A pin joins the plunger of a jack's hand pump to the lever socket that drives it. Measured from the middle, the plunger's head fills 8 mm to each side and has a reamed 8 mm hole. The socket's two cheeks run from 10.5 to 13.5 mm on each side, with 8.2 mm holes.

At the highest pump pressure the plunger pushes with 5.1 kN, while the socket rocks through some 54 degrees each stroke. The pin goes in from one side on the assembly line, with hand tools, and must come out again for repair. There is free space outside both cheeks. The joint is greased. 100,000 a year.

Bending decides the steel, because a gap separates the plunger's head from each cheek. Half the load, 2,550 N, acts over about 8 mm. On a 7.85 mm pin that gives 20,400 / 47.5 mm³ = 430 MPa. Soft steel would bend, so the pin is 23MnB4, cold-headed and heat treated to class 10.9, then blackened.

The 7.85 mm shank turns freely in the reamed hole. A 12 mm head stops it at one cheek. At the other a groove takes a standard 8 mm circlip, which goes on and off with pliers. The groove lies outside the cheeks, where there is no bending.

From head to groove is 27.7 mm for a socket 27 mm wide. The 0.7 mm of end play allows for scatter in the folded sheet and its coat. The tip is chamfered to find the holes.

CAD program (CadQuery, mm):

```python
"""Plunger pin."""

import cadquery as cq

FIT = 0.15
SNUG = 0.1
PUMP_PIN, ROCKER_PIN = 8, 6
SOCKET_IN = 21
SOCKET_T = 3
SOCKET_W = SOCKET_IN + 2 * SOCKET_T
CIRCLIPS = {6: (0.7, 5.7, 2.7, 1.3, 1.2), 8: (0.8, 7.6, 3.2, 1.5, 1.2), 10: (1, 9.6, 3.3, 1.8, 1.5), 20: (1.2, 19, 4, 2.6, 2)}
END_PLAY = 0.7


def turned(*profile):
    """A round piece about z, from (radius, z) corners."""
    return cq.Workplane("XZ").polyline(profile).close().revolve(360, (0, 0), (0, 1))


def pin_profile(d, grip, circlip=True):
    """A headed pin along z from under its head; beyond grip comes a circlip's groove, or room for a wire clip."""
    r, head, high = (d - (FIT if d > ROCKER_PIN else SNUG)) / 2, d / 2 + 2, min(3, d / 3)
    t, groove = CIRCLIPS[d][:2] if circlip else (3, d)
    end = grip + t + 2.5
    neck = [(r, grip), (groove / 2, grip), (groove / 2, grip + t + 0.1), (r, grip + t + 0.1)] if circlip else []
    return [(0, -high), (head - 0.5, -high), (head, 0.5 - high), (head, 0), (r, 0), *neck, (r, end - 0.5), (r - 0.5, end), (0, end)]


SOCKET_GRIP = SOCKET_W + END_PLAY

result = turned(*pin_profile(PUMP_PIN, SOCKET_GRIP))
```
